We need the plug that closes the foot of a hydraulic barrel. It has to come out again for seal changes.

Heights are from the barrel's foot. The barrel has a 92 mm recess up to 4, an M88×2 thread from there to 24, and a smooth 84 mm bore from 30 to 40 with a 3 mm taper leading into it. The plug may not stand out below the foot.

Three nested rams land on its top face, at height 40, all within 75 mm diameter. When they are down, oil must still get under them from the gap outside, and into a 16 mm hole in the middle one. That one, 45 mm across, may land with 86 kN. Oil pressure is 180 bar, 270 at proof. Temperature runs from -30 to +80 °C, with mud and salt below. Keep it light. Yearly need: 1,500.

Oil pushes the plug out with 5,542 mm² × 18 MPa = 100 kN. About 12 mm of full M88×2 thread takes it at some 41 MPa, so S355 turned from bar is enough.

A 91.6 mm flange, 4 thick, seats in the recess flush with the foot and gives the thread something to tighten against. Two 10 mm holes on a 70 mm circle take a pin spanner.

The seal is a 79 × 3 O-ring in a groove with a 79.2 mm root: 2.4 deep, so squeezed by 20%. It sits at 34, inside the smooth bore.

A milled channel, 12 wide and 2 deep, crosses the whole top face and leads oil under the landed rams. A 50 mm hollow, 22 deep, saves about 0.34 kg. The 16 mm left under the channel bends at about 33 MPa under working pressure, and at about 90 when the middle ram lands with 86 kN.

The part in FreeCAD (millimetres):

```python
"""Base plate."""

from math import radians, tan
import FreeCAD as App
import Part
from FreeCAD import Vector

EDGE = 0.5  # broken edges
FIT = 0.1  # play of a slip fit, across the diameter; the spigot has half of it, 0.05
BASE_T, FLANGE_D, FLANGE_T, FLANGE_PLAY = 40, 92, 4, 0.4
BASE_D = 88
BASE_THREAD = 22
BASE_ROOT, BASE_RELIEF = 85, 4
SEAT_D = 84
ORING_Z, ORING_W, ORING_ROOT = 34, 4, 79.2  # static groove, 20% squeeze
HOLLOW_D, HOLLOW_L = 50, 22
SPANNER_D, SPANNER_L, SPANNER_PCD = 10, 10, 70  # holes for a pin spanner
CHANNEL_W, CHANNEL_H = 12, 2  # leads the oil under the closed stages


def drilled(d, depth, point=118):
    """A blind hole up from the origin, with the drill's point."""
    tip = d / 2 / tan(radians(point / 2))
    return Part.makeCylinder(d / 2, depth).fuse(
        Part.makeCone(d / 2, 0, tip, Vector(0, 0, depth))
    )


flange, major, spigot = (FLANGE_D - FLANGE_PLAY) / 2, BASE_D / 2, (SEAT_D - FIT / 2) / 2
profile = [
    (HOLLOW_D / 2, 0), (flange - EDGE, 0), (flange, EDGE), (flange, FLANGE_T),
    (BASE_ROOT / 2, FLANGE_T), (BASE_ROOT / 2, FLANGE_T + BASE_RELIEF), (major, FLANGE_T + BASE_RELIEF),
    (major, BASE_THREAD - major + spigot), (spigot, BASE_THREAD),
    (spigot, ORING_Z - ORING_W / 2), (ORING_ROOT / 2, ORING_Z - ORING_W / 2),
    (ORING_ROOT / 2, ORING_Z + ORING_W / 2), (spigot, ORING_Z + ORING_W / 2),
    (spigot, BASE_T - EDGE), (spigot - EDGE, BASE_T), (0, BASE_T),
    (0, HOLLOW_L), (HOLLOW_D / 2, HOLLOW_L),
]
outline = Part.makePolygon([Vector(r, 0, z) for r, z in profile + profile[:1]])
plate = Part.Face(outline).revolve(Vector(0, 0, 0), Vector(0, 0, 1), 360)

spanner_hole = drilled(SPANNER_D, SPANNER_L)
for x in (-SPANNER_PCD / 2, SPANNER_PCD / 2):
    plate = plate.cut(spanner_hole.translated(Vector(x, 0, 0)))

channel = Part.makeBox(
    SEAT_D, CHANNEL_W, CHANNEL_H,
    Vector(-SEAT_D / 2, -CHANNEL_W / 2, BASE_T - CHANNEL_H),
)
result = plate.cut(channel)
Part.show(result)
```
